- Job: floor and rear panel of a 6.3 kg bench shaker. It carries the drive, a mains supply and a control board, and is the earthed metal of the case.
- Datum: centreline x = 0, y to the rear, in mm.
- It fits inside a plastic shell: x ±136.7, y −124.5 to 122. The shell's rear wall leans 2° forward and has an opening about 154 wide at the foot, 147 at the top and 70 high.
- M4 shell screws: (±131, −88), (±131, 60). Feet, M4: (±112, −98), (±112, 85).
- Drive legs, M5: (−107, 3), (−107, −63), (0, −63), (57, 3).
- Supply, M3: (−82.5 and 34.5, 30.5 and 107.5). Board posts: (79 and 127, −75 and 21). Earth stud: (92, 96).
- Drip shield: M3 at (−35, 10), (30, 10) on the floor and at x −66 and 9 on the panel, 62 above the underside.
- Mains inlet: snaps into 2 mm sheet, cut-out 47.5 × 27.5, centred at x 42, 50 up the panel.
- Air must pass; spilled water must drain at y 17.
- A rocking couple of about 1.5 N m passes to the feet.
- 2,000 a year.

The earth path and the rocking load call for a metal floor, and the inlet's snaps fix the sheet at 2 mm. I use galvanised steel, laser-cut, which needs no paint where the earth stud bears.

Floor and rear panel are one piece with a single bend of 92°, so the panel lies parallel to the shell's leaning wall. At 158 wide and 74 high it laps behind the edges of the shell's opening. The floor is 272.5 mm wide, about 0.5 mm clear of the shell on each side, with rounded corners to follow it.

The feet's holes are 5.4 mm, for clinch nuts, because 2 mm of sheet holds too few threads for M4. The drive's holes are 5.5 mm, plain clearance for M5.

Fifteen slots near the front edge and eight in the panel let air through. Four more at y 17, each 26 × 4, drain the floor.

CAD program (FreeCAD, mm):

```python
"""Chassis. The floor's underside is at z = 10, the height of the feet."""

import FreeCAD as App
import Part
from FreeCAD import Vector
from math import cos, radians, sin, tan

SHELL_WALL = 3
SHELL_Z = 10
SHELL_HALF, SHELL_FRONT, SHELL_REAR = 140, -128, 125
SHELL_LEANS = (7.5, 12, 2)  # sides, front, rear
SHELL_FRONT_R = 30
SHELL_REAR_R = 46
SHELL_BOSSES = [(x, y) for x in (-131, 131) for y in (-88, 60)]
CHASSIS_Z, CHASSIS_T, CHASSIS_GAP, REAR_PANEL_HALF, REAR_PANEL_H = 10, 2, 0.5, 79, 74
FLOOR_Z = CHASSIS_Z + CHASSIS_T
FEET = [(x, y) for x in (-112, 112) for y in (-98, 85)]
SUPPLY_AT = (-24, 69)
SUPPLY_HOLES = [(x, y) for x in (-58.5, 58.5) for y in (-38.5, 38.5)]
INLET_AT, INLET_CUT, EARTH_AT = (42, 50), (47.5, 27.5), (92, 96)  # IEC 60320 C14 with fuse and switch
FLOOR_VENTS, REAR_VENTS = [(x, -100) for x in range(-70, 71, 10)], [(x, 48) for x in range(-56, 1, 8)]
VENT_L, VENT_W, DRAINS = 26, 4, [(x, 17) for x in (-92, -60, -3, 55)]
CONTROL_AT = (103, -27)
CONTROL_HOLES = [(x, y) for x in (-24, 24) for y in (-48, 48)]
SHIELD_T = 1
SHIELD_R = 1
K_FACTOR = 0.38
SHIELD_FLATS = [(13, 90), (31, -75), (21, 60), (20, -68), (68, -95), (14, 0)]  # foot, wall, step, riser, roof and flange, each with the bend after it
SHIELD_FEET = (-35, 30)
SHIELD_EARS = (-66, 9)
SHIELD_EDGE = 6
DRIVE_Y = -5
LEGS = [(-107, 8), (-107, -58), (0, -58), (57, 8)]
CLINCH = {3: (6.3, 4.2, 1.5), 4: (7.9, 5.4, 2)}  # a self-clinching nut's body, shank and height


def slope(angle):
    return tan(radians(angle))


def polar(r, angle):
    return r * cos(radians(angle)), r * sin(radians(angle))


CHASSIS_INSET = SHELL_WALL + CHASSIS_GAP
CHASSIS_HALF = SHELL_HALF - CHASSIS_INSET - (FLOOR_Z - SHELL_Z) * slope(SHELL_LEANS[0])
CHASSIS_FRONT = SHELL_FRONT + CHASSIS_INSET + (FLOOR_Z - SHELL_Z) * slope(SHELL_LEANS[1])
CHASSIS_REAR, REAR_BEND = SHELL_REAR - CHASSIS_INSET, 90 + SHELL_LEANS[2]
BEND_SETBACK = 2 * CHASSIS_T * slope(REAR_BEND / 2)
REAR_X, REAR_NORMAL = Vector(-1, 0, 0), Vector(0, *polar(1, SHELL_LEANS[2]))
REAR = App.Placement(Vector(0, CHASSIS_REAR, CHASSIS_Z), App.Rotation(REAR_X, REAR_NORMAL.cross(REAR_X), REAR_NORMAL, "ZXY"))
CONTROL_POSTS = [(CONTROL_AT[0] + x, CONTROL_AT[1] + y) for x, y in CONTROL_HOLES]
SUPPLY_SCREWS = [(SUPPLY_AT[0] + x, SUPPLY_AT[1] + y) for x, y in SUPPLY_HOLES]
LEG_SCREWS = [(x, y + DRIVE_Y) for x, y in LEGS]


def bend_axis(turn):
    """Height of a bend's axis above the drip shield's dry face."""
    return SHIELD_T + SHIELD_R if turn > 0 else -SHIELD_R


def shield_folds():
    """Where each flat of the drip shield starts in the blank, and the frame that takes it to its place."""
    starts, frames = [0], [App.Placement(Vector(0, 0, FLOOR_Z), App.Rotation())]
    for length, turn in SHIELD_FLATS[:-1]:
        end = starts[-1] + length
        starts.append(end + radians(abs(turn)) * (SHIELD_R + K_FACTOR * SHIELD_T))
        bend = App.Placement(Vector(0, end, bend_axis(turn)), App.Rotation(Vector(1, 0, 0), turn))
        frames.append(frames[-1] * bend * App.Placement(Vector(0, -starts[-1], -bend_axis(turn)), App.Rotation()))
    to_panel = -CHASSIS_T - SHIELD_T - REAR.inverse().multVec(frames[-1].Base).z
    shift = App.Placement(Vector(0, to_panel / REAR_NORMAL.y, 0), App.Rotation())
    return starts, [shift * frame for frame in frames]


SHIELD_STARTS, SHIELD_FRAMES = shield_folds()
SHIELD_L = SHIELD_STARTS[-1] + SHIELD_FLATS[-1][0]
ON_FEET = [SHIELD_FRAMES[0].multVec(Vector(x, SHIELD_EDGE, 0)) for x in SHIELD_FEET]
ON_EARS = [SHIELD_FRAMES[5].multVec(Vector(x, SHIELD_L - SHIELD_EDGE, 0)) for x in SHIELD_EARS]


def upright_edges(shape, y):
    return [e for e in shape.Edges if e.BoundBox.ZLength > CHASSIS_T / 2 and abs(e.CenterOfMass.y - y) < 0.01]


def vent():
    """Cutter for a slot along x, centred on the origin."""
    r = VENT_W / 2
    a = VENT_L / 2 - r
    outline = Part.Wire([
        Part.LineSegment(Vector(-a, -r, 0), Vector(a, -r, 0)).toShape(),
        Part.Arc(Vector(a, -r, 0), Vector(a + r, 0, 0), Vector(a, r, 0)).toShape(),
        Part.LineSegment(Vector(a, r, 0), Vector(-a, r, 0)).toShape(),
        Part.Arc(Vector(-a, r, 0), Vector(-a - r, 0, 0), Vector(-a, -r, 0)).toShape(),
    ])
    return Part.Face(outline).extrude(Vector(0, 0, CHASSIS_T))


DRAIN = vent()
VENT = DRAIN.rotated(Vector(0, 0, 0), Vector(0, 0, 1), 90)


def chassis_floor():
    bend_y = CHASSIS_REAR - BEND_SETBACK
    floor = Part.makeBox(2 * CHASSIS_HALF, bend_y - 2 - CHASSIS_FRONT, CHASSIS_T, Vector(-CHASSIS_HALF, CHASSIS_FRONT, CHASSIS_Z))
    floor = floor.makeFillet(SHELL_FRONT_R - 2, upright_edges(floor, CHASSIS_FRONT))
    floor = floor.makeFillet(SHELL_REAR_R - 6, upright_edges(floor, bend_y - 2))
    floor = floor.fuse(Part.makeBox(2 * REAR_PANEL_HALF, 4, CHASSIS_T, Vector(-REAR_PANEL_HALF, bend_y - 4, CHASSIS_Z)))
    holes = []
    for d, places in ((5, SHELL_BOSSES), (CLINCH[4][1], FEET), (5.5, LEG_SCREWS), (3.8, SUPPLY_SCREWS), (4.2, CONTROL_POSTS), (4, [EARTH_AT]),
                      (4, [(p.x, p.y) for p in ON_FEET])):
        holes += [Part.makeCylinder(d / 2, CHASSIS_T, Vector(x, y, CHASSIS_Z)) for x, y in places]
    holes += [VENT.translated(Vector(x, y, CHASSIS_Z)) for x, y in FLOOR_VENTS]
    holes += [DRAIN.translated(Vector(x, y, CHASSIS_Z)) for x, y in DRAINS]
    return floor.cut(holes)


def rear_panel():
    """Seen from behind, from the end of the bend upward."""
    panel = Part.makeBox(2 * REAR_PANEL_HALF, REAR_PANEL_H - BEND_SETBACK, CHASSIS_T, Vector(-REAR_PANEL_HALF, BEND_SETBACK, -CHASSIS_T))
    panel = panel.makeFillet(4, upright_edges(panel, REAR_PANEL_H))
    width, height = INLET_CUT
    inlet = Part.makeBox(width, height, CHASSIS_T, Vector(-INLET_AT[0] - width / 2, INLET_AT[1] - height / 2, -CHASSIS_T))
    inlet = inlet.makeFillet(1, [e for e in inlet.Edges if e.BoundBox.ZLength > CHASSIS_T / 2])
    holes = [inlet]
    holes += [VENT.translated(Vector(-x, y, -CHASSIS_T)) for x, y in REAR_VENTS]
    for ear in ON_EARS:
        p = REAR.inverse().multVec(ear)
        holes.append(Part.makeCylinder(2, CHASSIS_T, Vector(p.x, p.y, -CHASSIS_T)))
    return panel.cut(holes).transformed(REAR.toMatrix())


def rear_bend():
    y = CHASSIS_REAR - BEND_SETBACK
    section = Part.Face(Part.makePolygon([
        Vector(-REAR_PANEL_HALF, y, CHASSIS_Z),
        Vector(-REAR_PANEL_HALF, y, FLOOR_Z),
        Vector(REAR_PANEL_HALF, y, FLOOR_Z),
        Vector(REAR_PANEL_HALF, y, CHASSIS_Z),
        Vector(-REAR_PANEL_HALF, y, CHASSIS_Z),
    ]))
    return section.revolve(Vector(0, y, FLOOR_Z + CHASSIS_T), Vector(1, 0, 0), REAR_BEND)


chassis = chassis_floor().fuse(rear_bend()).fuse(rear_panel()).removeSplitter()

result = chassis
Part.show(result)
```
